Behind the slotted front panel of a refrigerated counter's machinery bay, something fixed must hold the controls and keep splashes off their terminals. Take the centre of the panel's control window as datum. The panel's upper slots lie from 53 to 329 mm above it, over a width of 330 mm. Its lower slots, from 54 to 330 mm below it, feed the condenser.

A steel plate stands 57.7 mm behind the panel's inner face and can carry the part. It has a wiring opening behind the controls. The condenser's air inlet begins 55 mm below the datum and must stay free; a bracket limits the height to 337 mm above it, and screws limit the width to 390 mm. The switch needs a cut-out of 22 x 30 mm at x = -119, the thermostat one of 71 x 29 mm at x = -35. A 1.5 mm trim strip lies over both. 1,500 are needed a year, for a wet kitchen.

Water thrown through the upper slots must land on a closed face, and drips from above must not run behind it. So I make a shallow box, open only toward the plate, with a face, two sides, a roof and a floor.

It is 348 mm wide and reaches from 37 mm below the datum to 335 above. That covers the whole upper slot field and leaves the condenser's inlet free. The face stands 54.5 mm ahead of the plate. With the trim strip on it, 1.7 mm remain to the panel, so the panel comes off without touching the controls.

The sheet is 0.8 mm stainless 304, since the face gets wet and shows through the slots. One laser-cut blank is folded on the press brake. Its corners are notched by 2 mm, just past the bends. Notches of 4 mm would leave the roof's side edges 3.2 mm inside the side walls, and drips could drop into the box; now 1.2 mm remain, which silicone can fill. The roof also ends 0.8 mm short of the plate, where water could run down to the wiring opening. So once the box is welded on, neutral-cure silicone closes both upper corners, the roof's rear edge and the flanges' top edges. The floor's joints stay open as drains. Flanges of 16 mm at the sides are spot-welded to the plate. Both cut-outs are cut in the flat, and the bought controls clip into them.

CAD program (FreeCAD, mm):

```python
"""Baffle. x runs to the right, y back and z up from the floor.

The brief's datum, the centre of the control window, is at x = 1802, z = 447; the plate's front is at y = -1.5.
"""

import FreeCAD as App
import Part
from FreeCAD import Vector

LENGTH = 2014
SKIN = 0.8
INSET = 2  # corner notches, just past the bends; silicone closes the upper two, and the joint between roof and plate
DOOR_PITCH = 530
PANEL_X0 = 3 * DOOR_PITCH
BAY_X = (PANEL_X0 + LENGTH) / 2
STRIP_Z = 447
SWITCH_X, SWITCH_CUT, THERMOSTAT_X, THERMOSTAT_CUT = 1683, (22, 30), 1767, (71, 29)  # standard panel cut-outs
BAFFLE_W, BAFFLE_Y, BAFFLE_Z0, BAFFLE_Z1 = 348, -56, 410, 782
BASE_T = 1.5

left, right = BAY_X - BAFFLE_W / 2, BAY_X + BAFFLE_W / 2
back, flange = -BASE_T - SKIN, 16


def bent_sheet(profile, run, inner, outer):
    """Extrude the profile along run and round its bends; inner and outer are indices of profile corners."""
    solid = Part.Face(Part.makePolygon(profile + profile[:1])).extrude(run)
    for corners, radius in ((inner, SKIN), (outer, 2 * SKIN)):
        middles = [profile[i] + run * 0.5 for i in corners]
        edges = [e for e in solid.Edges if any((e.CenterOfMass - m).Length < 1e-4 for m in middles)]
        solid = solid.makeFillet(radius, edges)
    return solid


# Panel with side walls and mounting flanges
z = BAFFLE_Z0 + INSET
sides = bent_sheet(
    [
        Vector(left - flange, back, z),
        Vector(left, back, z),
        Vector(left, BAFFLE_Y, z),
        Vector(right, BAFFLE_Y, z),
        Vector(right, back, z),
        Vector(right + flange, back, z),
        Vector(right + flange, back + SKIN, z),
        Vector(right - SKIN, back + SKIN, z),
        Vector(right - SKIN, BAFFLE_Y + SKIN, z),
        Vector(left + SKIN, BAFFLE_Y + SKIN, z),
        Vector(left + SKIN, back + SKIN, z),
        Vector(left - flange, back + SKIN, z),
    ],
    Vector(0, 0, BAFFLE_Z1 - BAFFLE_Z0 - 2 * INSET),
    inner=(1, 4, 8, 9),
    outer=(2, 3, 7, 10),
)

# Panel with top and bottom walls
x = left + INSET
ends = bent_sheet(
    [
        Vector(x, back, BAFFLE_Z1),
        Vector(x, BAFFLE_Y, BAFFLE_Z1),
        Vector(x, BAFFLE_Y, BAFFLE_Z0),
        Vector(x, back, BAFFLE_Z0),
        Vector(x, back, BAFFLE_Z0 + SKIN),
        Vector(x, BAFFLE_Y + SKIN, BAFFLE_Z0 + SKIN),
        Vector(x, BAFFLE_Y + SKIN, BAFFLE_Z1 - SKIN),
        Vector(x, back, BAFFLE_Z1 - SKIN),
    ],
    Vector(BAFFLE_W - 2 * INSET, 0, 0),
    inner=(5, 6),
    outer=(1, 2),
)

result = sides.fuse(ends)
for cut_x, (width, height) in ((SWITCH_X, SWITCH_CUT), (THERMOSTAT_X, THERMOSTAT_CUT)):
    corner = Vector(cut_x - width / 2, BAFFLE_Y, STRIP_Z - height / 2)
    result = result.cut(Part.makeBox(width, SKIN, height, corner))
result = result.removeSplitter()

Part.show(result)
```
